Base of a 215 kg wheeled cabinet; everything stands on it. Origin on its underside, 2.5 behind its centre, x rearward, mm.

- Casters: M16 stems, 16 long, at x −375 and 425, y ±261. Two may carry everything, 1.1 kN each.
- Lift columns, 88 square with corners rounded to radius 12, rise past it at (−230, ±235) and (410, 0). Flanges underneath: M8 at ±58, ±26, the rear one turned 90°.
- Welded posts, 38 square: x −380 and 300, y ±261.
- M5 units on top, centre then pattern: (−240, 0) ±128, ±88; (125, 0) ±208, ±83; (−35, 190) ±115.5, ±45.5; (−30, −185) ±118, ±63; (185, 150) ±68; (185, 225) ±53; (190, −150) ±68.
- Earth screw M5: (400, 150).
- Magnetic air filter underneath, 50 × 320 clear, at x −412.

Shells limit it to x −458 to 470, y ±287. 120 yearly.

The casters settle the thickness. In 15.88 mm plate an M16 stem gets a thread one diameter long, so no nuts or welded bosses are needed. S235 welds readily to the posts and holds the filter's magnets.

The blank is 905 × 568 mm, laser cut. Each lift column gets 2 mm of room all round. A closed hole for the front pair would leave a strip only 3 mm wide at the edge, and the rear one would break out of the plate, so all three are open notches with rounded inner corners.

Four windows under the electrical units take out about 11 kg. A fifth, 50 × 320, lets in the cooling air.

The M5 holes are tapped right through, so chips fall out and every unit is screwed down from above. The M8 holes are plain 9 mm, because the threads are in the lifts' flanges. I break the cut edges by 0.3 mm, since hands reach under here to the filter and casters.

The model, in build123d:

```python
"""Floor plate."""

import math
from collections import defaultdict
from dataclasses import dataclass, replace
from build123d import *

UP, DOWN = (0, 0, 1), (0, 0, -1)
EDGE_BREAK = 0.3
PITCH = {2: 0.4, 2.5: 0.45, 3: 0.5, 4: 0.7, 5: 0.8, 6: 1, 8: 1.25, 10: 1.5, 12: 1.75, 16: 2}
CLEARANCE = {2: 2.4, 2.5: 2.9, 3: 3.4, 4: 4.5, 5: 5.5, 6: 6.6, 8: 9, 10: 11}
CAP_HEAD = {2: 3.8, 2.5: 4.5, 3: 5.5, 4: 7, 5: 8.5, 6: 10, 8: 13, 10: 16}  # ISO 4762
DRILL_POINT = 0.3  # 118 degrees, times the diameter


@dataclass(frozen=True)
class Bore:
    """A hole from its mouth. A tapped one has its thread's size as d and its thread's length as tap."""

    at: tuple
    along: tuple
    d: float
    depth: float
    tap: float = 0
    blind: bool = False
    counterbore: tuple = ()
    countersink: float = 0
    reamed: bool = False

    pitch = property(lambda bore: PITCH[bore.d])

    @property
    def drill(self):
        return round(self.d - PITCH[self.d] + 0.001, 2 if self.d < 3 else 1) if self.tap else self.d

    @property
    def first_drill(self):
        return round(self.d - 0.2, 1) if self.reamed else round(self.drill, 2)

    def cutter(self):
        r, end = self.d / 2, self.depth + (0 if self.blind else 0.01)
        steps = [(r, -0.01)]
        if self.counterbore:
            wide, deep = self.counterbore
            steps = [(wide / 2, -0.01), (wide / 2, deep), (r, deep)]
            if self.countersink:
                head = self.countersink / 2
                steps[1:] = [(wide / 2, deep - DRILL_POINT * (wide - 2 * head)), (head, deep), (r, deep + head - r)]
        elif self.countersink:
            steps = [(self.countersink / 2 + 0.01, -0.01), (r, self.countersink / 2 - r)]
        if self.blind and self.tap:
            steps += [(r, self.tap), (self.drill / 2, self.tap)]
            r = self.drill / 2
        tip = end + DRILL_POINT * self.drill * self.blind
        return facing(self.at, self.along) * spun([(0, -0.01), *steps, (r, end), (0, tip)])


def tapped_through(at, along, size, depth):
    return Bore(at, along, size, depth, tap=depth)


def clear(at, along, size, depth, sunk=0):
    """A clearance hole, counterbored for a cap screw if sunk is given."""
    return Bore(at, along, CLEARANCE[size], depth, counterbore=(CAP_HEAD[size] + 0.5, sunk) if sunk else ())


def drill(bores):
    add([bore.cutter() for bore in bores], mode=Mode.SUBTRACT)


def facing(at, way):
    """A place whose z axis points that way."""
    return Plane(origin=at, z_dir=way).location


def corners_of(x, y, z=0, centre=(0, 0)):
    return [(centre[0] + i * x, centre[1] + j * y, z) for i in (-1, 1) for j in (-1, 1)]


def spun(profile):
    """The solid of a closed (r, z) profile about Z."""
    return Solid.revolve(Face(Wire.make_polygon([(r, 0, z) for r, z in profile])), 360, Axis.Z)


def outline(corners, inset=0, shrink=0):
    """An anticlockwise polygon of (x, y, radius) corners. Its sides move in by inset (one for all, or one for the
    side after each corner), and its radii follow by shrink."""
    count = len(corners)
    insets = inset if isinstance(inset, list) else [inset] * count
    points = [Vector(*c[:2]) for c in corners]
    ways = [(points[(k + 1) % count] - points[k]).normalized() for k in range(count)]
    turns = []
    for k, (p, corner) in enumerate(zip(points, corners)):
        a, b = ways[k - 1], ways[k]
        sine = a.cross(b).Z
        p = p + (b * insets[k - 1] - a * insets[k]) / sine
        half = abs(math.atan2(sine, a.dot(b))) / 2
        radius = max(corner[2] - math.copysign(1, sine) * shrink, 0.5) if corner[2] else 0
        leg, bulge = radius * math.tan(half), radius / math.cos(half) - radius
        turns.append((p - a * leg, p + (b - a).normalized() * bulge, p + b * leg))
    edges = []
    for arc, following, corner in zip(turns, turns[1:] + turns, corners):
        edges += [Edge.make_three_point_arc(*arc)] if corner[2] else []
        edges.append(Edge.make_line(arc[2], following[0]))
    return Wire(edges)


def break_edges(sheet, thickness):
    """Chamfers the cut edges along both faces of the flat or bent sheet being built, or at both ends of a sawn length."""
    normals = defaultdict(list)
    for face in sheet.faces():
        for edge in face.edges():
            normals[edge].append(face.normal_at(edge @ 0.5))
    square = [edge for edge, pair in normals.items() if abs(pair[0].dot(pair[-1])) < 0.1]
    chamfer([edge for edge in square if abs(edge.length - thickness) > 0.001], EDGE_BREAK)


def oblong(length, width, radius, x=0, y=0):
    return [(x + i * length / 2, y + j * width / 2, radius) for i, j in ((-1, -1), (1, -1), (1, 1), (-1, 1))]


def point_in(place, at):
    return tuple((place * Pos(at)).position)


CASTER_H = 150
CASTER_TRAIL = 25
CASTERS = corners_of(400, 261, CASTER_H, (CASTER_TRAIL, 0))
FLOOR_T = 15.88
FLOOR_X, FLOOR_Y = (-455, 450), 284
LIFTS = [(-230, -235), (-230, 235), (410, 0)]
LIFT_CASE = 88
LIFT_SCREWS = (58, 26)
ELECTRICS = {
    "Isolation transformer": ((-240, 0), (240, 200, 160), 21, "medical isolation transformer 230 V 2.5 kVA with thermal fuse"),
    "Backup supply": ((125, 0), (400, 190, 200), 22, "uninterruptible power supply 230 V 3000 VA 2700 W with remote-off input"),
    "Low-voltage supply": ((-35, 190), (215, 115, 50), 1.2, "medical power supply 230 V to 24 V 20 A"),
    "Foot driver": ((185, 150), (120, 80, 40), 0.4, "three-channel lift motor driver 24 V 15 A"),
    "Foot contactor": ((185, 225), (90, 50, 70), 0.3, "two-channel safety contactor 24 V 25 A with forced contacts"),
    "Network switch": ((190, -150), (120, 60, 30), 0.3, "five-port Ethernet switch 24 V"),
    "Navigation computer": ((-30, -185), (220, 150, 60), 1.6, "fanless medical computer 24 V 60 W with video link transmitter"),
}
FLOOR_WINDOWS = [oblong(190, 140, 20, -240), oblong(250, 140, 20, 75), oblong(170, 70, 20, -35, 190), oblong(170, 90, 20, -30, -185)]
INLET = (50, 320)
INLET_X = -412


def unit_screws(name):
    _, (length, width, _), _, _ = ELECTRICS[name]
    return corners_of(length / 2 + 8, width / 2 - 12) if length > 200 else [(side * (length / 2 + 8), 0, 0) for side in (-1, 1)]


def lift_place(centre):
    return Pos(*centre, CASTER_H) * Rot(0, 0, 0 if centre[1] else 90)


def lift_screws(centre, z):
    return [(*point_in(lift_place(centre), at)[:2], z) for at in corners_of(*LIFT_SCREWS)]


def floor_plate_bores():
    """The units' threads lie open on the underside, where their mouths are countersunk."""
    units = [(x + centre[0], y + centre[1]) for name, (centre, *_) in ELECTRICS.items() for x, y, _ in unit_screws(name)]
    return [
        *[tapped_through((x, y, FLOOR_T), DOWN, 16, FLOOR_T) for x, y, _ in CASTERS],
        *[clear(at, DOWN, 8, FLOOR_T) for centre in LIFTS for at in lift_screws(centre, FLOOR_T)],
        *[replace(tapped_through((x, y, 0), UP, 5, FLOOR_T), countersink=5 + 2 * EDGE_BREAK) for x, y in units + [EARTH_AT]],
    ]


EARTH_AT = (400, 150)


def floor_outline():
    """With a notch for each lift."""
    (front, rear), half = FLOOR_X, LIFT_CASE / 2 + 2
    _, (x, y), (last, _) = LIFTS
    near = [
        (front, -FLOOR_Y, 20), (x - half, -FLOOR_Y, 4), (x - half, half - y, 12), (x + half, half - y, 12),
        (x + half, -FLOOR_Y, 4), (rear, -FLOOR_Y, 20), (rear, -half, 4), (last - half, -half, 12)
    ]
    return near + [(x, -y, r) for x, y, r in near[::-1]]


def cut_plate(corners, cutouts, holes, thickness, inset=0):
    """Sketches a flat blank with its cut-outs and (x, y, d) holes, and extrudes it in the part being built."""
    with BuildSketch() as blank:
        add(Face(outline(corners, inset), [outline(cutout) for cutout in cutouts]))
        for x, y, d in holes:
            with Locations((x, y)):
                Circle(d / 2, mode=Mode.SUBTRACT)
    extrude(blank.sketch, thickness, dir=UP)


machined = True

with BuildPart() as floor:
    cut_plate(floor_outline(), [*FLOOR_WINDOWS, oblong(*INLET, 12, INLET_X)], [], FLOOR_T)
    if machined:
        break_edges(floor, FLOOR_T)
        drill(floor_plate_bores())

result = floor.part
```
